Inside a bottle cap's port, this piece grips a smooth plastic tube of 3.175 mm and seals against the port's flat PTFE floor, which has a 3.3 mm hole. The port is 5.5 mm wide at the floor. From above comes a hollow nut, advancing 0.907 mm a turn; its tip holds a cone 4.7 mm wide that narrows to 3.3 mm at 20 degrees a side. Finger-tight, it pushes with about 500 N. The nut must be stopped before it crushes the tube, and no lower than 2.3 mm above the floor, where its thread runs out. The tube has to resist a 10 N tug, in solvent vapour. 20,000 are needed each year.

The push of 500 N lands on a sealing face of about 12 mm², which is 42 MPa. PEEK carries that and resists the vapour; moulding suits such a small round piece at 20,000 a year. The PTFE floor is the weaker side: it flows from some 15 MPa, so the ferrule beds into it and the push fades. The nut must be tightened again after a day, and the floor checked: once the ferrule has sunk 0.2 mm, its collar no longer stops the nut above the 2.3 mm limit, and the PTFE part with the port must be replaced.

The collar is 5.1 mm wide, so it drops into the port with 0.2 mm a side. It is 2.5 mm high and serves as the nut's stop, just above the 2.3 mm limit.

Above it stands a thin nose, 3.85 mm wide at the tip with a 3.25 mm bore, so its wall is 0.3 mm and can close. The nose tapers at 12 degrees, less than the nut's 20, so the cone meets the tip first.

From first touch to the collar the nut travels 0.73 mm. That closes the tip by 0.27 mm a side, of which 0.23 mm bites the tube. The nose stays swaged, so a new tube needs a new ferrule. The grip is to be tested.

The model, in FreeCAD:

```python
"""Ferrule."""

from math import radians, tan

import FreeCAD as App
import Part
from FreeCAD import Vector

PASSAGE_D = 3.3  # clears 1/8 inch tube
FERRULE_D, FERRULE_BASE_H, FERRULE_H = 5.1, 2.5, 4.4  # the collar stops an overtightened nut before the tube is pinched shut
FERRULE_BORE, NOSE_D, NOSE_ANGLE = 3.25, 3.85, 12  # for 1/8 inch tube


def profile(*corners):
    """A half section through corners (radius, z)."""
    points = [Vector(r, 0, z) for r, z in corners]
    return Part.Face(Part.makePolygon(points + points[:1]))


root = NOSE_D / 2 + (FERRULE_H - FERRULE_BASE_H) * tan(radians(NOSE_ANGLE))
half = profile((PASSAGE_D / 2, 0), (FERRULE_D / 2, 0), (FERRULE_D / 2, FERRULE_BASE_H), (root, FERRULE_BASE_H),
               (NOSE_D / 2, FERRULE_H), (FERRULE_BORE / 2, FERRULE_H))
ferrule = half.revolve(Vector(0, 0, 0), Vector(0, 0, 1), 360)

result = ferrule
Part.show(result)
```
